When a small overload melts the wires of a high-voltage fuse link, this piece must surround the arc closely and give off gas to blow it out; in a heavy fault it may burst, as a stronger tube of 12 mm bore lies around it. It is glued to a 6 mm copper shank that hangs from a seat at the top, and measured down from the seat the shank ends at 100 mm, the bare wires span 107 to 137 mm, a joint up to 5 mm thick lies from 137 to 159 mm and must slide out freely, and the outer tube's mouth is at 210 mm. One goes in every replacement link, at 30,000 a year.

Vulcanised fibre gives off quenching gas when an arc touches it. Wound from paper on a mandrel and cut, it comes as a plain cylinder, which is all this job needs.

A 6.4 bore is a compromise between its two neighbours. It leaves 0.2 a side for glue on the shank and 0.7 a side for the joint to slide, and still keeps the arc close to the wall.

The wall is 0.8, so the outside is 8 and there are 2 mm all round to the outer tube, where gas can pass once this one has burst. At 180 long, starting just under the seat, it covers the bare wires and runs about 21 past the joint, so the arc stays enclosed as the joint is drawn down. It ends inside the mouth, out of the rain.

The model, in CadQuery:

```python
"""Arc tube, built upward from its lower end at z = 0; the seat is at z = 180.4."""

import cadquery as cq

ARC_TUBE_D, ARC_TUBE_BORE, ARC_TUBE_L = 8, 6.4, 180
outside = ARC_TUBE_D
inside = ARC_TUBE_BORE
length = ARC_TUBE_L

result = (
    cq.Workplane("XY")
    .circle(outside / 2)
    .circle(inside / 2)
    .extrude(length)
)
```
